Each of two flat grids that push insulation packs off a fork has an upright bar in its middle. The bar stands between two level 15 mm square tubes whose facing sides are 380 mm apart, and its front must be flush with theirs, since the pack slides against all of them. Each level tube has a 4 mm hole in the wall where the bar meets it. Two brackets hold the bar from behind, 78 and 302 mm above its lower end. The pack pushes back with up to 169 N, which may act halfway between the brackets. Forty are needed a year; the grids are stopped hard at each stroke, so keep them light.

At worst, 169 N acts in the middle of the 224 mm between brackets and bends the bar with 9.5 N·m. A 15 mm square tube with 1.5 mm walls, modulus about 290 mm³, takes this at 33 MPa and weighs under a quarter of a kilogram. It has the same depth as the level tubes, so front and back are flush without any packing.

The bar is sawn from S355 tube, square at both ends, 380 mm long. It butts on the level tubes and is welded all round. Mitres would gain nothing at a T joint. Its inside is vented through the neighbours' 4 mm holes, so the bar itself needs no drilling, and a saw cut at each end is all the work it takes before welding.

The part in FreeCAD (millimetres):

```python
"""Wing mullion."""

import FreeCAD as App
import Part
from FreeCAD import Vector

WALL = 1.5
BAR = 15
WING_H = 410


def rounded_bar(w, h, radius, length):
    """A solid bar along z, centred on the axis, with rounded long edges."""
    bar = Part.makeBox(w, h, length, Vector(-w / 2, -h / 2, 0))
    long_edges = [e for e in bar.Edges if e.BoundBox.ZLength > length / 2]
    return bar.makeFillet(radius, long_edges)


def tube(w, h, wall, length):
    """A box tube along z."""
    outer = rounded_bar(w, h, 2 * wall, length)
    inner = rounded_bar(w - 2 * wall, h - 2 * wall, wall, length)
    return outer.cut(inner)


MULLION = (BAR, BAR, WALL, WING_H - 2 * BAR)

result = tube(*MULLION)
Part.show(result)
```
